Design the upper rear shell of a toy car whose hood and side panels spring open. The datum is the ground midway between the side hinges, y toward the tail, z up. The shell sits on a chassis at z = 10.6; collars bored 4.08 mm at x = ±12.1, y = 7.0 and 24.6 have seats at z = 8.0, and 2 mm screws come up through them. Upright 1.5 mm pins at x = ±22, y = 0 carry panel lugs that end at z = 16.8. A 1.5 mm cross pin, knurled to 1.7 mm at one end, at y = −0.5, z = 32.7 carries the hood's lug, x = −3.9 to 3.9, with 3.25 mm for a coil beside it on +x. The hood swings back 215.5°. Each spring gives up to 5.3 N·mm. The 14 mm wheels turn at y = 15.9, z = 7. At the tail the chassis carries a socket, x = ±9.9, from y = 27.1 back and up to z = 17.1. Two fins are glued on from above by 2 mm pegs at x = ±12.1, y = 20.5 and 24.6. Inside, the 2.2 mm trunnions of the hood's hook at y = 13.3, z = 22.8 and two 5 mm magnets at x = ±3.8, y = 22.4 to 27.4, z = 11.7 must not lift out, even when dropped. Nor must the flanged neck of the head, which lies fixed under the hood, x = ±4.4, y = 1.2 to 5.1, with its top at z = 19.5. Make 100,000 a year.

The shell is one ABS moulding with 1.3 mm walls: the cavity gives the outside, the core everything inside and toward the open front. Side slides form the roof hinge's bore, and the flanks where the side knuckles' gussets overhang them.

The roof barrels are unequal. One starts at x = −4.2, beside the lug, and the other at about 7.2, past the coil. Both end at 10.6. The upper side knuckles start at z = 17.0, 0.2 above the panel lugs, and a gusset behind each leads its load into the flank. The roof barrels are bored 1.485 mm. That leaves only 0.015 mm of interference on the shank, less than a moulded bore varies, so the cross pin grips by its knurl, which is 0.215 mm larger than the bore.

Loose parts are held by ribs that come down with the shell, which saves separate covers. One ends 0.2 mm above the trunnions, another 0.2 mm above the magnets. A bulkhead ends 0.05 mm above the neck. Four 4 mm bosses stand in the chassis collars and take the screws in 1.6 mm pilots, 6 mm deep.

The part in CadQuery (millimetres):

```python
"""Body."""

import math
import cadquery as cq

WALL, DRAFT, RIB_DRAFT, GAP, RELIEF, SHOULDER_R = 1.3, 1.0, 0.6, 0.3, 0.2, 1.5
PIN_D = 1.5
PIN_GRIP = 0.015
PEG_HOLE_D = 2.05
PILOT_D = 1.6
BOSS_D = 4.0
PILOT_DEPTH = 6.0
SINK_DEPTH = 1.9
LEAD_IN = 0.4
MAGNET_D = 5.0
MAGNET_X = 3.8
MAGNET_Z = 11.7
MAGNET_PLAY = 0.2
POCKET_R = (MAGNET_D + MAGNET_PLAY) / 2
SLIDER_T = 1.6
SLIDER_PLAY = 0.2
WHEEL_D = 14.0
AXLE_Z, ARCH_R = WHEEL_D / 2, 8.3
HINGE_SPRING = dict(wire=0.35, radius=2.275, turns=7.5, legs=(5, 5), wound=235)
COIL_ROOM = 3.25
LEG_SEAT = HINGE_SPRING["radius"] + HINGE_SPRING["wire"] / 2
FLOOR = 4.8
SEAM = 10.6
REAR_AXLE = 15.9
WELL_X = 16.6
FLANK_X = 20.6
TAIL = 29.7
SCREWS_A = [(12.1, 7.0), (12.1, 24.6)]
BODY_PLAN = [(19.4, -5), (FLANK_X, 7, 60), (FLANK_X, 19, 40), (19.4, TAIL - 0.5, 4.5), (0, TAIL, 60)]
BODY_TIERS = [(SEAM, 0), (17.6, 0.2), (22.6, 2.0)]  # height, inset
DECK_A = [(-3, 21.5, 21.2), (8, 21.5, 21.1), (16, 21.0, 20.5), (24, 19.8, 19.3), (32, 18.2, 17.7)]  # y, height at the middle and at the side
CABIN_A_BASE = 17
CABIN_A = [(-20.2, 5, 19.6, 3), (-19.2, 9.2, 21.6, 3), (-17.5, 12, 23.8, 3.1), (-14, 14.5, 26.6, 3.2), (-8, 15.9, 29.3, 3.2), (0, 16.5, 30.7, 3.1),
           (7, 16.5, 30.1, 3), (14, 15.2, 27.4, 3), (20, 11.5, 23.4, 3), (24.5, 6, 19.6, 3)]  # y, half width, top, fullness
FENDER_A = [(6.6, SEAM), (7.6, 16.2), (12.6, 19.1, 6), (25.6, 17.0), (25.6, SEAM)]
WINDOW_A, WINDOW_SILL = [(18, -10.5), (13.9, -10.2), (11.9, -4, 12), (11.7, 6, 25), (13.2, 15.5), (18, 16)], 22.1
FLANK_HINGE_X = 22.0
KNUCKLE_R = 2.5
KNUCKLE_Z = (17.0, 21.1)
ROOF_Y, ROOF_Z, ROOF_LUG_X, BARREL_X = -0.5, 32.7, 3.9, 10.6
SOCKET_Y = (28.4, 34.0)
SOCKET_Z = (7.1, 15.8)
SOCKET_WALL = 1.3
NOTCH_X = 10.1
HOOK_Y = 13.3
HOOK_Z = 22.8
TRUNNION_D = 2.2
NECK_Z = (12.0, 19.5)
FIN_X = (10.1, 12.1)
FIN_PEGS_Y = (20.5, SCREWS_A[1][1])
FIN_HOLE_Z = 16.4


def spot(axis, u, v, w):
    return {"x": cq.Vector(w, u, v), "y": cq.Vector(u, w, v), "z": cq.Vector(u, v, w)}[axis]


def whole(half):
    return [*half, *((-p[0], *p[1:]) for p in reversed(half) if p[0])]


def both(*solids):
    return [s for solid in solids for s in (solid, solid.mirror("YZ"))]


def group(shapes):
    return cq.Workplane("XY").newObject(shapes)


def outline(axis, w, points, inset=0.0):
    """A closed outline across an axis, with its corner radii, moved inward by inset."""
    spots = [cq.Vector(p[0], p[1], 0) for p in points]
    sense = math.copysign(1, sum(a.cross(b).z for a, b in zip(spots, spots[1:] + spots[:1])))
    corners = []
    for k, p in enumerate(points):
        come, go = (spots[k] - spots[k - 1]).normalized(), (spots[(k + 1) % len(spots)] - spots[k]).normalized()
        turn = math.atan2(come.cross(go).z, come.dot(go)) * sense
        inward = cq.Vector(-come.y - go.y, come.x + go.x, 0).normalized() * sense
        tip = spots[k] + inward * (inset / math.cos(turn / 2))
        r = max(p[2] - math.copysign(1, turn) * inset, 0.15) if p[2:] and p[2] else 0
        run, crest = r * abs(math.tan(turn / 2)), math.copysign(r / math.cos(turn / 2) - r, turn)
        corners.append([spot(axis, q.x, q.y, w) for q in (tip - come * run, tip + inward * crest, tip + go * run)])
    edges = []
    for (a, b, c), following in zip(corners, corners[1:] + corners[:1]):
        if (c - a).Length > 1e-6:
            edges.append(cq.Edge.makeThreePointArc(a, b, c))
        if (following[0] - c).Length > 1e-6:
            edges.append(cq.Edge.makeLine(c, following[0]))
    return cq.Wire.assembleEdges(edges)


def lean(height, draft=DRAFT):
    return abs(height) * math.tan(math.radians(draft))


def tiers(axis, points, levels, inset=0.0):
    return cq.Solid.makeLoft([outline(axis, w, points, inset + step) for w, step in levels], True)


def pad(axis, points, start, end, draft=DRAFT):
    """An extrusion that narrows from start to end by its draft."""
    if not draft:
        return cq.Solid.extrudeLinear(outline(axis, start, points), [], spot(axis, 0, 0, end - start))
    return tiers(axis, points, [(start, 0), (end, lean(end - start, draft))])


def block(x, y, z, draft=DRAFT):
    """A box of three spans that narrows from the first z to the second."""
    width, depth, height = x[1] - x[0], y[1] - y[0], z[1] - z[0]
    slant = 2 * lean(height, draft)
    return (
        cq.Workplane("XY", origin=((x[0] + x[1]) / 2, (y[0] + y[1]) / 2, z[0]))
        .rect(width, depth)
        .workplane(offset=height)
        .rect(width - slant, depth - slant)
        .loft(ruled=True, combine=False)
        .val()
    )


def rod(axis, u, v, d, start, end, draft=0.0):
    foot, way = spot(axis, u, v, start), spot(axis, 0, 0, end - start)
    if not draft:
        return cq.Solid.makeCylinder(d / 2, abs(end - start), foot, way)
    return cq.Solid.makeCone(d / 2, d / 2 - lean(end - start, draft), abs(end - start), foot, way)


def across(half):
    return -half, half


def evened(rows, count):
    """Rows at even steps, on curves that pass through the given ones without overshoot."""
    steps = [math.hypot(b[0] - a[0], b[1] - a[1]) for a, b in zip(rows, rows[1:])]
    rates = [[(v - u) / h for u, v in zip(a, b)] for a, b, h in zip(rows, rows[1:], steps)]
    slopes = [rates[0], *([2 * p * q / (p + q) if p * q > 0 else 0 for p, q in zip(a, b)] for a, b in zip(rates, rates[1:])), rates[-1]]
    out = []
    for i in range(count):
        s, k = i * sum(steps) / (count - 1), 0
        while k < len(steps) - 1 and s > steps[k]:
            s, k = s - steps[k], k + 1
        t, h = s / steps[k], steps[k]
        out.append([(1 + 2 * t) * (1 - t) ** 2 * a + t * (1 - t) ** 2 * h * p + t * t * (3 - 2 * t) * b + t * t * (t - 1) * h * q
                    for a, b, p, q in zip(rows[k], rows[k + 1], slopes[k], slopes[k + 1])])
    return out


def arch_section(y, half, top, fullness, base, foot):
    """A full-shouldered arch on base, whose drafted sides go on down to foot."""
    high, spans = top - base, 16
    turns = [k * math.pi / 400 for k in range(401)]
    rise = [math.sin(t) ** (2 / fullness) if 0 < k < 400 else 0 for k, t in enumerate(turns)]
    slant = lean(high, 2 * DRAFT)
    fine = [cq.Vector((half - slant * r) * math.copysign(abs(math.cos(t)) ** (2 / fullness), math.cos(t)), y, base + high * r) for t, r in zip(turns, rise)]
    down = cq.Vector(lean(base - foot, 2 * DRAFT), 0, foot - base)
    fine = [fine[0] + down, *fine, fine[-1] + cq.Vector(-down.x, 0, down.z)]
    run = [0.0]
    for a, b in zip(fine, fine[1:]):
        run.append(run[-1] + (b - a).Length)
    points = [fine[0]]
    for k in range(1, spans):
        s = run[-1] * k / spans
        i = sum(length <= s for length in run) - 1
        points.append(fine[i] + (fine[i + 1] - fine[i]) * ((s - run[i]) / (run[i + 1] - run[i])))
    points.append(fine[-1])
    ways = [cq.Vector(-slant, 0, way * high).normalized() * (run[-1] / spans) for way in (1, -1)]
    arch = cq.Edge.makeSpline(points, tangents=ways, parameters=[float(k) for k in range(spans + 1)], scale=False)
    return cq.Wire.assembleEdges([arch, cq.Edge.makeLine(fine[-1], fine[0])])


def dome(rows, base, inset=0.0):
    """A rounded body along y through rows (y, half width, top, fullness), its skin moved inward by inset."""
    rows, wires = evened(rows, 18), []
    for k, (y, half, top, fullness) in enumerate(rows):
        dy, dw, dz = (b - a for a, b in zip(rows[max(k - 1, 0)][:3], rows[min(k + 1, len(rows) - 1)][:3]))
        shift = inset * dw / math.hypot(dy, dw)
        wires.append(arch_section(y + shift, half - inset * dy / math.hypot(dy, dw), top + shift * dz / dy - inset * math.hypot(1, dz / dy), fullness, base, base - 1 - max(inset, 0)))
    return cq.Solid.makeLoft(wires)


def under(rows, half, inset=0.0):
    """All that lies under a crowned panel through rows (y, height at the middle, height at x = half)."""
    wires, reach = [], 30
    for y, middle, edge in evened(rows, 9):
        side, foot = middle - (middle - edge) * (reach / half) ** 2 - inset, -6 - inset
        corners = [cq.Vector(*p) for p in ((-reach, y, side), (-reach, y, foot), (reach, y, foot), (reach, y, side))]
        crown = cq.Edge.makeThreePointArc(corners[3], cq.Vector(0, y, middle - inset), corners[0])
        wires.append(cq.Wire.assembleEdges([crown, *(cq.Edge.makeLine(a, b) for a, b in zip(corners, corners[1:]))]))
    return cq.Solid.makeLoft(wires)


def shouldered(body, inset):
    """Rounds the edge of a body's crowned top. The inside of a shell stays sharp."""
    if inset > 0:
        return body
    top = max((f for f in body.Faces() if f.normalAt().z > 0.8), key=lambda f: f.Area())
    return body.Solids()[0].fillet(SHOULDER_R - inset, top.Edges())


def wheel_arch(y):
    r = ARCH_R
    return [(y - r, 0), (y + r, 0), (y + r, AXLE_Z + r, r), (y - r, AXLE_Z + r, r)]


def screw_boss(x, y, foot, top):
    """A boss that hangs from a shell; it is trimmed to the shell's skin."""
    return rod("z", x, y, BOSS_D, foot, top, -RIB_DRAFT).cut(rod("z", x, y, PILOT_D + 0.06, foot - 1, foot + PILOT_DEPTH, RIB_DRAFT))


def bore_mouth(x, y, d, face, way):
    """The lead-in of an upright bore that opens on face, upward (1) or downward (-1)."""
    return rod("z", x, y, d - 0.1, face - way * (LEAD_IN + 0.05), face + way * 0.1, -40)


def cabin_a(inset=0.0):
    return dome(CABIN_A, CABIN_A_BASE, inset)


def rear_deck(inset=0.0):
    levels = [(z - (inset > 0) * (z == SEAM), step) for z, step in BODY_TIERS]
    return shouldered(tiers("z", whole(BODY_PLAN), levels, inset).intersect(under(DECK_A, FLANK_X, inset)).clean(), inset)


def knuckle_plan(end):
    # A gusset behind the knuckle takes its load into the flank
    out, inside = FLANK_HINGE_X + KNUCKLE_R, FLANK_HINGE_X - KNUCKLE_R
    return [(18.6, end - 1.5), (inside, end - 2), (inside, -KNUCKLE_R, KNUCKLE_R), (out, -KNUCKLE_R, KNUCKLE_R), (out, end, 0.4), (FLANK_HINGE_X + 0.3, end), (18.6, end + 3.7)]


def flank_pin_hole(start, end):
    return rod("z", FLANK_HINGE_X, 0, PIN_D - PIN_GRIP, start, end)


def on_seam(z):
    """A point of the body's front face."""
    return lean(ROOF_Z - z, RIB_DRAFT) - 0.02, z


def body_front():
    """What lies ahead of the seam through the cabin."""
    return pad("x", [on_seam(5), on_seam(ROOF_Z), (-30, ROOF_Z), (-30, 5)], -30, 30, 0)


def body_notches():
    """Openings in the body's lower edge: wheel arches, room for the wings' lugs, and the socket."""
    return [*both(pad("x", wheel_arch(REAR_AXLE), WELL_X + 1, 26, 0), block((17.5, 27), (-5, KNUCKLE_R + 0.1), (SEAM - 2, KNUCKLE_Z[0]), RIB_DRAFT)),
            block(across(NOTCH_X + 0.1), (SOCKET_Y[0] - WALL - 0.1, 35), (SEAM - 2, SOCKET_Z[1] + SOCKET_WALL + 0.1))]


def upper_knuckle_bore():
    return [flank_pin_hole(SEAM, KNUCKLE_Z[1] - 1), bore_mouth(FLANK_HINGE_X, 0, PIN_D, KNUCKLE_Z[0], -1)]


def roof_pin_hole():
    return rod("x", ROOF_Y, ROOF_Z, PIN_D - PIN_GRIP, ROOF_LUG_X, BARREL_X + 1)


def roof_notches():
    """Room for the bonnet's lug and its spring; behind the hinge, room for the lug to swing on."""
    left = -ROOF_LUG_X - GAP + 0.15
    return [block((left, ROOF_LUG_X + COIL_ROOM - 0.05), (-5, ROOF_Y + LEG_SEAT + 0.05), (ROOF_Z - 5.5, 38), -RIB_DRAFT),
            block((left - 0.1, ROOF_LUG_X + GAP), (0, ROOF_Y + 5.6), (ROOF_Z - 4.1, 38), -RIB_DRAFT)]


def fin_holes():
    return both(*(rod("z", FIN_X[1], y, PEG_HOLE_D, FIN_HOLE_Z, 25) for y in FIN_PEGS_Y))


def side_windows(points, sill, recessed):
    return [w.cut(recessed) for w in both(pad("z", points, sill, 40, -DRAFT))]


seat, r = ROOF_Y + LEG_SEAT, KNUCKLE_R
barrel = [(ROOF_Y - r, ROOF_Z - r, r), on_seam(ROOF_Z - r), on_seam(26), (3.6, 26), (ROOF_Y + r - 0.2, ROOF_Z + r, r - 0.2), (ROOF_Y - r, ROOF_Z + r, r)]
cabin_skin, deck_skin = cabin_a(WALL / 2), rear_deck(WALL / 2)

body = (
    cq.Workplane(obj=rear_deck())
    .union(group([cabin_a()]))
    .union(group(both(pad("x", FENDER_A, WELL_X, 26, 0).intersect(rear_deck(-RELIEF)))))
    .cut(group(side_windows(WINDOW_A, WINDOW_SILL, cabin_a(RELIEF))))
    .cut(group([body_front()]))
)

# Barrels of the roof hinge; the left one leaves room for the spring
for x in ((-ROOF_LUG_X - GAP, -BARREL_X), (ROOF_LUG_X + COIL_ROOM + 0.1, BARREL_X)):
    lug = tiers("x", barrel, [(x[0], 0), (x[1] - math.copysign(0.5, x[1]), 0), (x[1], 0.4)])
    body = body.union(group([lug.intersect(block((min(x) - 0.06, max(x) + 0.06), (-9, 12), (25, 38)))]))
body = body.cut(group([rear_deck(WALL), cabin_a(WALL)]))

# Bulkhead over the neck, keeper of the hook, cover of the magnets, and bosses
inside = [block(across(14.5), (seat, seat + WALL - 0.2), (NECK_Z[1] + 0.05, 34), -RIB_DRAFT).intersect(cabin_skin),
          block(across(3.2), (HOOK_Y - 0.5, HOOK_Y + 0.5), (HOOK_Z + TRUNNION_D / 2 + SLIDER_PLAY, 34), -RIB_DRAFT).intersect(cabin_skin),
          block(across(MAGNET_X + 1.5), (SOCKET_Y[0] - 3.1, SOCKET_Y[0] - 1.9), (MAGNET_Z + POCKET_R + 0.1, 25), -RIB_DRAFT).intersect(deck_skin)]
body = body.union(group(inside)).cut(group([
    block(across(SLIDER_T / 2 + GAP), (0, 4), (15, 29), RIB_DRAFT),
    block(across(SLIDER_T / 2 + GAP), (HOOK_Y - 2, HOOK_Y + 2), (20, HOOK_Z + 2.4), 0),
]))
for (x, y), skin in zip(SCREWS_A, (cabin_skin, deck_skin)):
    boss = screw_boss(x, y, FLOOR + SINK_DEPTH + WALL, 32)
    trimmed = boss.cut(block(across(30), (0, 40), (CABIN_A_BASE, 40), 0)).fuse(boss.intersect(skin))
    body = body.union(group(both(trimmed)))

body = (
    body.cut(group([*roof_notches(), *body_notches()]))
    .union(group(both(tiers("z", knuckle_plan(KNUCKLE_R), [(KNUCKLE_Z[0], 0), (KNUCKLE_Z[1] - 0.4, 0.07), (KNUCKLE_Z[1], 0.4)]))))
    .cut(group(both(*upper_knuckle_bore(), roof_pin_hole())))
    .cut(group(fin_holes()))
)

result = body
```
